- Handle at the top of a mop wringer's lever, pulled forward and down with one wet or gloved hand.
- Datum: the upper end of the lever tube, measured down it.
- Tube: 25.4 mm outside, 1.2 mm wall, open at the top, powder-coated steel. Two 6.4 mm holes, front and back, are centred 84 mm down.
- Load: 200 N across the tube at each wring, 400 N now and then. Users also lift the wringer and tow the bucket by it, so it must neither turn nor pull off.
- It must close the tube's sharp end and keep water out from above.
- A palm is up to 90 mm wide.
- Detergent, water to 40 °C.
- Needed: 30,000 a year, put on without glue.

Wet hands and no glue both ask for a soft, stretchy material, so the grip is moulded in TPE and held by its own tension. The bore starts at 25.6 mm, 0.2 mm over the tube, so it goes on easily. Toward the closed end it narrows to about 23.6 mm and has to stretch. Two pips near the lower end stand 1.2 mm into the tube's holes, the full wall of the tube. They lock the grip against turning and help the tension against pulling. Their tips are flat and the tube is round, falling away by about 0.3 mm at the sides, so there they reach in about 0.9 mm. Pips of 0.5 mm would reach in only about 0.2 mm at the sides, and soft TPE rides out of that.

It is 100 mm long for a 90 mm palm, about 34 mm thick in the middle and 32 mm at the ends. A 4 mm domed cap covers the tube's end.

Five oval dimples, 17 by 9 mm and 1 mm deep, give the fingers some hold. They lie on one side only, so the mould opens without slides there. One slide cores the bore, and the soft pips strip off it.

The part in OpenSCAD (millimetres):

```openscad
// Grip. Z runs up the tube from the grip's open lower end; the tube's upper end, the brief's datum, lies at Z = 96.

$fn = 96;

SEAT_DRAFT = 0.6;
TUBE_D = 25.4;
CLIP_HOLE = 6.4;

GRIP_L = 100;
GRIP_D = 34.5;
GRIP_END_D = 32;
GRIP_DOME = 9;
GRIP_CAP = 4;

// the pips fill the tube's wall, to lock the grip against turning
GRIP_BORE = TUBE_D + 0.2;
PIP_Z = 12;
PIP_H = 1.2;

DIMPLE = [17, 9];
DIMPLE_PITCH = 18;
DIMPLE_COUNT = 5;
DIMPLE_DEPTH = 1;

ARC_STEPS = 24;
eps = 0.01;

function xy(c) = [c[0], c[1]];
function unit(v) = v / norm(v);

// The arc of radius r that rounds corner p between its neighbours a and b, counterclockwise.
function fillet(a, p, b, r) =
    let (
        u = unit(a - p),
        v = unit(b - p),
        half = acos(u * v) / 2,
        centre = p + unit(u + v) * r / sin(half),
        start = p + u * r / tan(half) - centre,
        from = atan2(start[1], start[0]),
        sweep = 180 - 2 * half
    )
    [for (i = [0 : ARC_STEPS])
        let (t = from + sweep * i / ARC_STEPS)
        centre + r * [cos(t), sin(t)]];

// A face through corners [u, v, radius], listed counterclockwise.
module rounded(corners) {
    n = len(corners);
    polygon([
        for (i = [0 : n - 1])
            let (
                c = corners[i],
                a = xy(corners[(i + n - 1) % n]),
                b = xy(corners[(i + 1) % n])
            )
            each (c[2] > 0 ? fillet(a, xy(c), b, c[2]) : [xy(c)])
    ]);
}

module barrel(inset) {
    end = GRIP_END_D / 2 - inset;
    belly = GRIP_D / 2 - inset;
    rotate_extrude()
        rounded([
            [0, inset, 0],
            [end, inset, 1.5],
            [belly + 0.5, GRIP_L / 2, 900],
            [end, GRIP_L - inset, GRIP_DOME - inset],
            [0, GRIP_L - inset, 0]
        ]);
}

// oval dimples in its skin
module dimples() {
    for (i = [0 : DIMPLE_COUNT - 1])
        translate([0, 0, GRIP_L / 2 + 1 + (i - (DIMPLE_COUNT - 1) / 2) * DIMPLE_PITCH])
            rotate([90, 0, 0])
                linear_extrude(height = GRIP_D)
                    scale([1, DIMPLE[1] / DIMPLE[0]])
                        circle(d = DIMPLE[0]);
}

// starts easily on the tube, then narrows and is stretched
module bore() {
    depth = GRIP_L - GRIP_CAP;
    translate([0, 0, -eps])
        cylinder(
            h = depth + eps,
            r1 = GRIP_BORE / 2 + eps * tan(SEAT_DRAFT),
            r2 = GRIP_BORE / 2 - depth * tan(SEAT_DRAFT)
        );
}

// two pips that spring into the tube's upper holes
module pip() {
    h = PIP_H + 0.3;
    r = (CLIP_HOLE - 0.2) / 2;
    translate([0, TUBE_D / 2 + 0.3, PIP_Z])
        rotate([90, 0, 0])
            cylinder(h = h, r1 = r, r2 = r - h * tan(20));
}

module grip() {
    difference() {
        union() {
            difference() {
                barrel(0);
                dimples();
            }
            barrel(DIMPLE_DEPTH);
        }
        bore();
    }
    pip();
    mirror([0, 1, 0]) pip();
}

grip();
```
